The frame is the middle housing of a small servo motor: it grips the stator, carries its heat away and passes 3.82 N m to the front bracket. From its front face on the motor axis (x across, y up), a steel stack 55.09 mm across and 52.5 long starts at 8 mm, the bracket's spigot (53.97 across, 2 long) enters in front, and the centre plate's (54.97, 2 long) enters at 74 mm. Four M3 tie screws pass at radius 30, 31° from the x axis and every 90°; a 2 mm spring pin enters each end at radius 31, 239°. M5 mounting screws with 8.5 mm heads are driven from behind on a 70 mm circle, within a 60 mm square. A plug 9.8 wide enters from the top at x = -1.5, between 69.4 and 73 mm; an M3 earth screw sits on top at x = 7.1, 66 mm. The frame reaches 105 °C. We need 20,000 a year.

The section is the same from end to end, so I extrude it in 6063-T6, saw it a little over length, then face it to 74 mm and bore it from both ends; sawn ends are too rough and skew to seat the bracket and the centre plate. No draft is lost and the alloy conducts heat well. The section is a cross, 60 over arms 39 wide, with recesses of 5.25 radius centred on the mounting screws, which leaves 1 mm between their heads and the frame.

The bore is 55.00, so the stack is shrunk in with 0.09 interference. At 105 °C the frame grows 55 x 11.5e-6 x 85 = 0.054 more than the steel, and 0.036 still grips. In front the bore steps down to 54, which stops the stack at 8 mm and takes the bracket's spigot. The wall is 2.5 at the flats. The 3.4 tie holes leave only 0.8 to the bore, the price of fitting them inside the square. A notch 11 wide and 5.5 long at the rear edge lets the plug in.

CAD program (FreeCAD, mm):

```python
"""Frame."""

from math import cos, hypot, radians, sin

import FreeCAD as App
import Part
from FreeCAD import Vector

SIDE = 60
HALF = SIDE / 2
ARM, ARM_EDGE_R, RECESS_R = 39, 2, 5.25  # the body's section is a cross, recessed behind the mounting holes
FRAME_AT = 12
PLATE_AT = 86
FRAME_L = PLATE_AT - FRAME_AT
LEAD_IN = 0.5
THREAD = {2: (0.4, 1.6, 2.4), 2.5: (0.45, 2.05, 2.9), 3: (0.5, 2.5, 3.4), 4: (0.7, 3.3, 4.5)}
LOBE_CIRCLE, LOBE_ANGLE = 60, 31
DOWEL_D = 2
DOWEL_HOLE = 4.5
DOWEL_R = 31
DOWEL_ANGLE = 239
FRONT_REGISTER = 54
STATOR_D = 55
STACK_AT = 20
PHASE_X = -1.5
EARTH_AT = 78
EARTH_X = 7.1
EARTH_HOLE_L = 4.2
FRAME_NOTCH_W = 11
FRAME_NOTCH_L = 5.5
FRAME_NOTCH_R = 2


def polar(radius, angle):
    return radius * cos(radians(angle)), radius * sin(radians(angle))


def around(circle, count, start=0):
    return [polar(circle / 2, start + k * 360 / count) for k in range(count)]


TIE_HOLES = around(LOBE_CIRCLE, 4, LOBE_ANGLE)
DOWEL = polar(DOWEL_R, DOWEL_ANGLE)


def upright_edges(shape, distance):
    """The full-length edges along Z at a distance from the axis."""
    return [
        e for e in shape.Edges
        if abs(e.BoundBox.ZLength - FRAME_L) < 0.01
        and abs(hypot(e.CenterOfMass.x, e.CenterOfMass.y) - distance) < 0.01
    ]


def body(length):
    wide = Part.makeBox(SIDE, ARM, length, Vector(-HALF, -ARM / 2, 0))
    tall = Part.makeBox(ARM, SIDE, length, Vector(-ARM / 2, -HALF, 0))
    cross = wide.fuse(tall).removeSplitter()
    cross = cross.makeFillet(RECESS_R, upright_edges(cross, hypot(ARM / 2, ARM / 2)))
    return cross.makeFillet(ARM_EDGE_R, upright_edges(cross, hypot(HALF, ARM / 2)))


def on_top(x, z):
    """A place on the top face of a housing piece."""
    return Vector(x, HALF, z)


STACK_STOP = STACK_AT - FRAME_AT

frame = body(FRAME_L)

# bore, from the front register to the lead-in at the back
register_r = FRONT_REGISTER / 2
stator_r = STATOR_D / 2
frame = frame.cut(Part.makeCylinder(register_r, STACK_STOP))
frame = frame.cut(Part.makeCylinder(stator_r, FRAME_L - STACK_STOP, Vector(0, 0, STACK_STOP)))
frame = frame.cut(Part.makeCone(register_r + LEAD_IN, register_r, LEAD_IN))
frame = frame.cut(Part.makeCone(stator_r, stator_r + 0.3, 0.3, Vector(0, 0, FRAME_L - 0.3)))

for x, y in TIE_HOLES:
    frame = frame.cut(Part.makeCylinder(THREAD[3][2] / 2, FRAME_L + 2, Vector(x, y, -1)))

# a blind dowel hole in each end
for z in (0, FRAME_L - DOWEL_HOLE):
    frame = frame.cut(Part.makeCylinder(DOWEL_D / 2, DOWEL_HOLE, Vector(*DOWEL, z)))

# way for the phase plug
notch = Part.makeBox(
    FRAME_NOTCH_W, 5, 2 * FRAME_NOTCH_L,
    on_top(PHASE_X, FRAME_L) - Vector(FRAME_NOTCH_W / 2, 5, FRAME_NOTCH_L),
)
notch = notch.makeFillet(FRAME_NOTCH_R, [e for e in notch.Edges if e.BoundBox.YLength > 4.9])
frame = frame.cut(notch)

frame = frame.cut(
    Part.makeCylinder(3 / 2, EARTH_HOLE_L, on_top(EARTH_X, EARTH_AT - FRAME_AT), Vector(0, -1, 0))
)

result = frame.removeSplitter()
Part.show(result)
```
